Design the long lever that swings a gate valve's carriage to and fro. All sizes are from its pivot.

The pivot shaft ends in a square, 22.03 across flats, with its corners turned down to 29.5 diameter; the lever must have no play on it. At 290 mm a pressed-in bronze bush, 14 mm outside, takes the pin of the push linkage. The linkage's fork is 20 mm wide overall. It needs 3.5 mm for each cheek and 2.4 mm for washers and play, and the lever's end gets the rest.

The lever swings 72°. Its worst torque is 180 N m, as the gate locks, with 1.8 kN in the linkage. The valve's end plate is 41 mm from the pivot and the side wall 52 mm. It works in high vacuum at up to 150 °C, without ordinary grease. 120 a year.

The square decides the thickness. With 9.5 mm of flat on each side of centre, 180 N m in 10 mm plate presses about 150 MPa at the ends of the flats. A 7 mm plate would see over 210 MPa, more than 304L bears. The fork allows 10.6 mm, so 10 mm fits.

The outline is two round ends joined by tangents, milled from plate. The hub's radius of 34 mm leaves 19 mm of metal outside the square's corners and clears the end plate by 7 mm. The tip's radius of 12 mm leaves 5 mm round the bush. The taper follows the bending moment: from the hub, where the lever is 63 mm deep, to the tip, bending stays under 26 MPa.

The square is broached with 1.5 mm corner radii and is 0.03 mm smaller than the shaft's, so the joint has no backlash.

CAD program (CadQuery, mm):

```python
"""Lever. The upper linkage: a broached square on the pivot shaft, a bush at the elbow."""

from math import sqrt
import cadquery as cq

LEVER_L, LEVER_T, LEVER_HUB_R, LEVER_TIP_R = 290, 10, 34, 12
BUSH_D = 14
SQUARE = 22
SQUARE_R = 1.5


def lever_outline(length, hub_r, tip_r):
    """Two round ends joined by their tangents."""
    c = (hub_r - tip_r) / length
    s = sqrt(1 - c * c)
    return (
        cq.Workplane("XY")
        .moveTo(hub_r * c, hub_r * s)
        .threePointArc((-hub_r, 0), (hub_r * c, -hub_r * s))
        .lineTo(length + tip_r * c, -tip_r * s)
        .threePointArc((length + tip_r, 0), (length + tip_r * c, tip_r * s))
        .close()
    )


square = (
    cq.Workplane("XY")
    .box(SQUARE, SQUARE, LEVER_T)
    .edges("|Z")
    .fillet(SQUARE_R)
)

lever = (
    lever_outline(LEVER_L, LEVER_HUB_R, LEVER_TIP_R)
    .extrude(LEVER_T / 2, both=True)
    .cut(square)
)
result = (
    lever.copyWorkplane(cq.Workplane("XY", origin=(LEVER_L, 0, LEVER_T / 2)))
    .circle(BUSH_D / 2)
    .cutBlind(-LEVER_T)
)
```
